Guide and stop the upper ends of eight spring-loaded cylinders in a pipette head, steamed at 121 °C, 12,000 a year. From the lower comb's top face, with x along the row, the cylinders' rims (6.1 to 6.84 mm across, 9 mm pitch) lie at 17 mm and may rise 1.5 mm; their 8.6 mm springs need a seat at 14 mm, and 5.3 mm piston seals pass through. The lower comb pulls with up to 70 N at recesses 4.5 mm or wider, 0.8 mm deep, at (0, ±6.2) and ±(27, 6.2); 4.3 mm yoke legs end at 15.2 mm at ±(9, -6.2), 5.8 mm return springs pass at ±(9, 6.2), and 2.5 mm ejector rods at ±(27, -6.2) have clips that stop at 14 and 16 mm, while the shells leave 74 by 19 mm, up to 19.9 mm high, and tips push up with 60 N.

One moulding can guide the cylinders, seat their springs and carry the lower comb. PP-GF30 suits it, because the springs stay loaded in the steam.

- **Plate:** it is 2 mm thick, from 14 to 16 mm, so its faces seat the springs and stop the ejector's clips.
- **Rings:** they are 9.3 mm across at 9 mm pitch, so they merge into one rib. That stiffens the plate, which overhangs the legs by 22.5 mm to the outer channels.
- **Bores:** about 0.07 mm of play a side guides each barrel. At 18.5 mm the bore steps in to 5.9 mm, which stops the rim but lets a 5.3 mm seal through.
- **Posts:** four posts, 14.8 mm long, enter the lower comb's recesses and take its screws. At 70 N they carry 70/(4 x 13) = 1.3 MPa. Their roots, like the rings', have a 0.6 mm radius.
- **Openings:** 0.8 mm recesses locate the legs, 2.8 mm holes pass the rods, and open notches clear the return springs.

The model, in build123d:

```python
"""Upper comb. It guides and stops the cylinders' tops, and its posts carry the lower comb. Here z = 0 is the plate's underside, 14 mm above the lower comb's top face"""

import math
from build123d import *

DRAFT = 0.6
LEAN = math.tan(math.radians(DRAFT))
UP = (0, 0, 1)
DOWN = (0, 0, -1)
PILOT = 1.8
CLEAR = 2.4
CHANNELS = 8
PITCH = 9
CHANNEL_X = [(k - (CHANNELS - 1) / 2) * PITCH for k in range(CHANNELS)]
SPARE = 0.5
RETREAT = 1.5
HEAD_W, HEAD_T, HEAD_R, HEAD_WALL = 77, 22, 6, 1.5
ROOM_T = HEAD_T - 2 * HEAD_WALL
POCKET_Y = 6.2
GUIDES, LEGS, RODS = ([(s * k * PITCH, s * POCKET_Y) for s in (1, -1)] for k in (1, -1, -3))
POSTS = [(s * k * PITCH, s * POCKET_Y) for k in (0, 3) for s in (1, -1)]
LOWER_COMB_Z, UPPER_COMB_Z, COMB_T, POST_D, LEG_D, SPIGOT = 68.5, 84.5, 2, 4.8, 5.2, 0.8
SPIGOT_PLAY = 0.04
ROOT_R = 0.6
FLANGE_Z = LOWER_COMB_Z + COMB_T
CYLINDER_TOP = 87.5
BARREL_TOP_R = 3.42
BARREL_PLAY = 0.07
MOUTH = 6.1
CROSSBAR_Z = 119
CROSSBAR_H = 8
CROSSBAR_T = 3
ROD_HOLE = 2.8
YOKE_Z = CROSSBAR_Z + CROSSBAR_H + SPARE
RETURN_SPRING = (0.6, 5.8, 37, 84, CROSSBAR_Z + CROSSBAR_T - FLANGE_Z)  # two lift the pistons with 14 N at least; eight seals drag 4 N greased, 9 N dry


def revolved(*outline):
    """A solid of revolution about z, from (radius, height) corners."""
    return Solid.revolve(Face(Wire.make_polygon([(r, 0, z) for r, z in outline])), 360, Axis.Z)


def post(d, length, at, way=UP):
    """A boss or a core pin with draft, d across at its root."""
    return Solid.make_cone(d / 2, d / 2 - LEAN * length, length, Plane(at, z_dir=way))


LEG_L = YOKE_Z - UPPER_COMB_Z - COMB_T + SPIGOT


def comb_plate():
    with BuildPart() as plate:
        with BuildSketch():
            RectangleRounded(HEAD_W - 2 * HEAD_WALL - 0.4, ROOM_T - 0.1, HEAD_R - HEAD_WALL)
            with Locations(*RODS):
                Circle(ROD_HOLE / 2, mode=Mode.SUBTRACT)
        extrude(amount=COMB_T)
    return plate.part


def spigot_seat(d, length, x, y, room=(0, 0)):
    """A recess for the end of a post, and the hole for its screw; both give way by that room along x and y."""
    with BuildPart() as seat:
        for wide, z in ((d - 2 * LEAN * (length - SPIGOT) + SPIGOT_PLAY, COMB_T - SPIGOT), (CLEAR, 0)):
            with BuildSketch(Plane((x, y, z))):
                if room[0] > room[1]:
                    SlotOverall(wide + room[0], wide + room[1])
                else:
                    Circle((wide + room[0]) / 2)
            extrude(amount=COMB_T - z)
    return seat.part


POST_L, STOP_Z = UPPER_COMB_Z - FLANGE_Z + SPIGOT, CYLINDER_TOP + RETREAT - UPPER_COMB_Z

guide, throat = BARREL_TOP_R + BARREL_PLAY, MOUTH / 2 - 0.1
ring = 2 * guide + 2.3
with BuildPart() as comb:
    add(comb_plate())
    for x in CHANNEL_X:
        add(post(ring, STOP_Z + 1.2 - COMB_T, (x, 0, COMB_T)))
    add([post(POST_D, POST_L, (x, y, 0), DOWN) for x, y in POSTS])
    for z, d in ((COMB_T, ring), (0, POST_D)):
        fillet(comb.edges().filter_by(GeomType.CIRCLE).filter_by_position(Axis.Z, z - 0.01, z + 0.01).filter_by(lambda e: math.isclose(e.radius, d / 2)), ROOT_R)
    with Locations(*[(x, 0) for x in CHANNEL_X]):
        add(revolved((0, 0), (guide + 0.3, 0), (guide + 0.03, 0.4), (guide - 0.01, STOP_Z), (throat, STOP_Z), (throat, STOP_Z + 0.5), (guide, STOP_Z + 1.2), (0, STOP_Z + 1.2)), mode=Mode.SUBTRACT)
    with BuildSketch():  # notches for the return springs
        with Locations(*[(x, 1.5 * y) for x, y in GUIDES]):
            SlotCenterToCenter(POCKET_Y, RETURN_SPRING[1] + 0.5, rotation=90)
    extrude(amount=STOP_Z + 2, mode=Mode.SUBTRACT)
    add([post(PILOT + 0.08, 9, (x, y, -POST_L)) for x, y in POSTS], mode=Mode.SUBTRACT)
    for x, y in LEGS:
        add(spigot_seat(LEG_D, LEG_L, x, y), mode=Mode.SUBTRACT)

result = comb.part
```
